A drive cage in a server bay needs its top and outer side walls. Measure from the cage's front lower left corner, in mm.
1. Outside 96 wide and 12.7 high; the bay's front frame is at z 13.6.
2. Leave the front open for a tray from x 7 to 85.7, up to z 11.9, and close it on both sides of that.
3. The cage's floor piece offers M2 threads behind both walls at y 29.5 and 111.5, at z 9 left and 3.9 right. Its guide walls, 0.8 mm thick, stand just outside the mouth and reach up to z 11.9.
4. A board 2 mm thick stands at the rear, front face y 130.5. Back its upper edge against a 25 N plug push at x 38.7, where it has a notch 6.6 wide down to z 11.4.
5. A spring strip on the left wall must be free to bend inward behind y 118, below z 8.5.
6. Let 0.35 l/s of warm air out upward, near the rear.
7. The tray's lever turns about x 13, near the front. Its claw, 7.5 mm out with an end of 1.4 mm radius, reaches x 4.1 on the left; stay clear of it.

This is a channel of 0.8 mm galvanised steel from a progressive die, with the roof's underside at z 11.9 to clear the tray. Ten 10 mm windows near the rear give about 990 mm² for the air, so it leaves at only 0.35 m/s.

The front edge spans the mouth with nothing below it, so I press a rib 74 mm long and 0.6 mm high along it. It tops out at 13.3, under the bay's frame. Its ends slope at 45° over 0.6 mm, as its long sides do: square ones would leave only 0.2 mm of metal there and tear in the press. Two vented posts fold down beside the mouth.

At the rear a 5.4 mm wide tab passes through the board's notch and turns down to z 9.9, 0.1 mm behind the board. The roof itself stops 0.3 mm ahead of the board, so a thick one still goes in.

The left wall is cut away below z 9 from y 118 on, which frees the strip. The left screw holes lie close under the roof's bend, so each has a relief in the bend above it to keep it round.

The model, in FreeCAD:

```python
"""Cover."""

import math

import FreeCAD as App
import Part
from FreeCAD import Vector

HEIGHT = 12.7
CAGE_W, DEPTH, MOUTH = 96, 130.5, (7, 85.7)  # the mouth lies between the guide walls
MID = CAGE_W / 2
T, RELIEF = 0.8, 1
BEND = 2 * T  # outside radius
WALL_Y, NECK = 0.9, 2  # side walls begin behind the front faces, and their bends behind the front bends
WALL_END = 135  # the cover's left wall runs on past the board
ROOF_END = DEPTH - 0.3  # the cover's rear edge stands off the board, so that the thickest board goes in ahead of its hook
VENT, VENT_PITCH, VENT_Y = 10, 13, 110.5
RIB_L, RIB_W, RIB_H, RIB_Y = 74, 5, 0.6, 6.3
TAB_X, TAB_W, TAB_L = 38.7, 5.4, 2.9
TAB_Z = 9.9
REAR_NOTCH = (47.5, 57)
GRILLE_HOLE, GRILLE_PITCH, GRILLE_Z = (3.8, 2.9), (5.4, 4.3), 5.9
POST_HOLE_X = (4.5, 90.9)
SCREW_Y, LEFT_SCREW_Z = (29.5, 111.5), 9
RIGHT_SCREW_Z, LUG_W = 3.9, 10
M2_CLEAR = 2.2
FLEX_Y, FLEX_Z = 118, 8.5  # behind and below these the cover's wall is cut away, so that the strip can bend inward
PIVOT_X = 13
CLAW_REACH = 7.5
CLAW_R = 1.4

X, Y, Z = Vector(1, 0, 0), Vector(0, 1, 0), Vector(0, 0, 1)


def about(middle, size):
    return middle - size / 2, middle + size / 2


def block(x, y, z):
    """A box from its three spans."""
    return Part.makeBox(x[1] - x[0], y[1] - y[0], z[1] - z[0], Vector(x[0], y[0], z[0]))


def rounded(box, axis, radius):
    """A box with its four edges along the axis rounded."""
    edges = [e for e in box.Edges if abs(e.tangentAt(e.FirstParameter).dot(axis)) > 0.5]
    return box.makeFillet(radius, edges)


def fold(x, start, end, foot):
    """A strip of the top sheet that runs in y from start to end, and is folded down there to the height foot."""
    way = 1 if start > end else -1

    def point(y, z):
        return Vector(x[0], y, z)

    def bend_middle(radius):
        reach = radius * math.sqrt(0.5)
        return point(end + way * (BEND - reach), HEIGHT - BEND + reach)

    top = point(start, HEIGHT), point(end + way * BEND, HEIGHT)
    outside = point(end, HEIGHT - BEND), point(end, foot)
    inside = point(end + way * T, foot), point(end + way * T, HEIGHT - BEND)
    underside = point(end + way * BEND, HEIGHT - T), point(start, HEIGHT - T)
    outline = [
        Part.LineSegment(*top),
        Part.Arc(top[1], bend_middle(BEND), outside[0]),
        Part.LineSegment(*outside),
        Part.LineSegment(outside[1], inside[0]),
        Part.LineSegment(*inside),
        Part.Arc(inside[1], bend_middle(BEND - T), underside[0]),
        Part.LineSegment(*underside),
        Part.LineSegment(underside[1], top[0]),
    ]
    wire = Part.Wire([curve.toShape() for curve in outline])
    return Part.Face(wire).extrude(Vector(x[1] - x[0], 0, 0))


def vented_face(bend_x, face_x, holes_x):
    """A face with two rows of vents, folded down at the front of a top sheet."""
    face = rounded(block(face_x, (0, T), (0, HEIGHT - BEND)), Y, 1)
    holes = [
        rounded(block(about(holes_x, GRILLE_HOLE[0]), (0, T), about(z, GRILLE_HOLE[1])), Y, 0.4)
        for z in about(GRILLE_Z, GRILLE_PITCH[1])
    ]
    return fold(bend_x, NECK, 0, HEIGHT / 2).fuse(face).cut(holes)


roof = (HEIGHT - T, HEIGHT)
lip, posts = (MOUTH[0] - 0.1, MOUTH[1] + 0.1), (MOUTH[0] - T - 0.2, MOUTH[1] + T + 0.2)

# Roof and walls
length = (WALL_Y, WALL_END)
cover = rounded(block((0, CAGE_W), length, (0, HEIGHT)), Y, BEND)
cover = cover.cut(rounded(block((T, CAGE_W - T), length, (T, HEIGHT - T)), Y, T))
cover = cover.cut(block((PIVOT_X - CLAW_REACH - CLAW_R - 0.2, posts[1]), length, (0, T)))
for y in (about(SCREW_Y[0], LUG_W + 2 * RELIEF), (SCREW_Y[1] - LUG_W / 2 - RELIEF, WALL_END)):
    cover = cover.cut(block((0, CAGE_W), y, (0, BEND)))
cover = cover.cut(rounded(block((0, T), (FLEX_Y, WALL_END + 1), (0, FLEX_Z + 0.5)), X, 0.5))

# Lip over the mouth, and a post on each side of it
cover = cover.cut(block((0, CAGE_W), (0, NECK), (HEIGHT - BEND, HEIGHT)))
cover = cover.fuse(block(lip, (0, NECK), roof))
cover = cover.fuse(vented_face((BEND, lip[0] - RELIEF), (0, posts[0]), POST_HOLE_X[0]))
cover = cover.fuse(vented_face((lip[1] + RELIEF, CAGE_W - BEND), (posts[1], CAGE_W), POST_HOLE_X[1]))

# Rear edge: a tab that hooks behind the board against the plug's push, and a notch that clears its parts
cover = cover.cut(block((BEND, CAGE_W - BEND + BEND), (ROOF_END, WALL_END), (0, HEIGHT)))
cover = cover.fuse(fold(about(TAB_X, TAB_W), ROOF_END, DEPTH + TAB_L, TAB_Z))
cover = cover.cut(block(REAR_NOTCH, (DEPTH - 1.1, ROOF_END), roof))
vents = [
    rounded(block(about(MID + column * VENT_PITCH, VENT), about(y, VENT), roof), Z, 1)
    for column in (-2, -1, 0, 1, 2)
    for y in about(VENT_Y, VENT_PITCH)
]
cover = cover.cut(vents)

# Bridge rib along the front edge; its ends slope like its sides, so that the sheet doesn't tear
rib = Part.makeWedge(
    -RIB_L / 2, 0, -RIB_W / 2, -RIB_W / 2 + RIB_H, -RIB_L / 2 + RIB_H,
    RIB_L / 2, RIB_H, RIB_W / 2, RIB_W / 2 - RIB_H, RIB_L / 2 - RIB_H,
)
rib.Placement = App.Placement(Vector(MID, RIB_Y, HEIGHT), App.Rotation(X, 90))
cover = cover.fuse(rib).cut(rib.translated(Vector(0, 0, -T)))

# Screw holes; the left ones have a relief in the bend above them
for y in SCREW_Y:
    cover = cover.cut([
        rounded(block((-1, BEND + 0.4), about(y, 5.5), (HEIGHT - BEND, HEIGHT)), Z, 0.4),
        Part.makeCylinder(M2_CLEAR / 2, T, Vector(0, y, LEFT_SCREW_Z), X),
        Part.makeCylinder(M2_CLEAR / 2, T, Vector(CAGE_W - T, y, RIGHT_SCREW_Z), X),
    ])

result = cover.removeSplitter()
Part.show(result)
```
